We need the floor plate of a pedestal that carries a 280 kg robot arm with its tool; 20 are wanted a year. A steel tube, 406.4 mm outside with a 10 mm wall, stands upright on the plate's centre, and M20 anchors in a concrete floor hold the plate down. When the arm runs into an end stop, the tube passes on up to 8 kNm of tipping moment or 6.5 kNm of twist, and any give in the plate shows many times over at the tool, about 2 m from the arm's axis.

Stiffness decides here, not strength. The plate is S235, laser-cut, 620 mm square and 25 thick, and the tube is welded on.

Four 22 mm holes for the M20 anchors lie 265 mm from both centre lines. Tipping over a corner, one anchor pulls 8 kNm / 0.75 m = 10.7 kN. It acts 172 mm outside the tube, where the plate is 470 mm wide: 1.84 kNm over 470 × 25²/6 mm³ gives 38 MPa. A 16 mm plate would hold too, but would bend (25/16)³ = 3.8 times as far.

The 340 mm opening in the middle takes off 18 kg. It leaves a ledge of 23 mm inside the tube, so the whole wall stands on steel. The holes keep 34 mm of steel to the edges, and the corners are rounded to 30 mm.

The model, in CadQuery:

```python
"""Pedestal sole."""

import cadquery as cq

PEDESTAL_PLATE = 25
PEDESTAL_SOLE = 620
METRIC = {20: (2.5, 17.5, 22, 33, 30)}


def corners(x, y):
    return [(x, y), (-x, y), (-x, -y), (x, -y)]


SOLE_BOLTS = corners(265, 265)

result = (
    cq.Workplane("XY")
    .rect(PEDESTAL_SOLE, PEDESTAL_SOLE)
    .extrude(PEDESTAL_PLATE)
    .edges("|Z")
    .fillet(30)
    .faces(">Z")
    .workplane(origin=(0, 0, PEDESTAL_PLATE))
    .pushPoints(SOLE_BOLTS)
    .hole(METRIC[20][2])
    .faces(">Z")
    .workplane(origin=(0, 0, PEDESTAL_PLATE))
    .hole(340)
)
```
